Where a lead leaves its plastic cap on a servo motor, the gap must be closed. While the cap is filled, liquid resin must not run out along the lead; afterwards the lead shouldn't bend over a hard edge.

Zero is the cap's front face, positive into the cap. The cap's mouth is 9.0 mm across and 1.0 mm deep, then narrows to 8.2 mm. The lead has a smooth round jacket of 6.8 mm and runs through the centre. The motor's flat side lies 5.9 mm from the lead's axis. Ahead of the cap the lead needs its freedom, so stay within 5 mm. It is about 100 °C there, and wet at times. There are two leads to a motor, which makes 40,000 a year.

Soft NBR, pressed in a mould, seals on both the cap and the jacket without any clamp.

The spigot is 9.2 mm in the 9.0 mm mouth and fills its 1 mm depth, so it is squeezed 0.1 mm all round. At the front a lip 0.8 mm long has a 6.5 mm bore. It grips the 6.8 mm jacket by 0.15 mm all round, enough to stop the resin.

Behind the lip the bore opens to 7.6 mm. Resin runs into that 0.4 mm gap, bonds the grommet in place and grips more of the jacket.

The snout stands 2.4 mm out of the cap and gives the lead a rubber edge to bend over. It is 10.4 mm across, which keeps it 0.7 mm off the motor's side and covers the edge of the mouth. Its front edge is rounded 0.8 mm.

The model, in CadQuery:

```python
"""Cable grommet. The cap's mouth lies at z = 0. The lip is drawn free, tight on the jacket; resin fills the bore behind it."""

import cadquery as cq

CABLE_D = 6.8
SNOUT_R = 5.2
SNOUT_L = 2.4
MOUTH_R = 4.5
MOUTH_L = 1
GROMMET_SQUEEZE = 0.1
GROMMET_BORE = 7.6
LIP_L = 0.8
LIP_SQUEEZE = 0.15


lip, bore, spigot = CABLE_D / 2 - LIP_SQUEEZE, GROMMET_BORE / 2, MOUTH_R + GROMMET_SQUEEZE

result = (
    cq.Workplane("XZ")
    .polyline([(lip, -SNOUT_L), (SNOUT_R, -SNOUT_L), (SNOUT_R, 0), (spigot, 0), (spigot, MOUTH_L - 0.2), (spigot - 0.2, MOUTH_L), (bore, MOUTH_L),
               (bore, LIP_L - SNOUT_L), (lip, LIP_L - SNOUT_L)])
    .close()
    .revolve(360, (0, 0, 0), (0, 1, 0))
    .faces("<Z")
    .edges(cq.selectors.RadiusNthSelector(-1))
    .fillet(0.8)
)
```
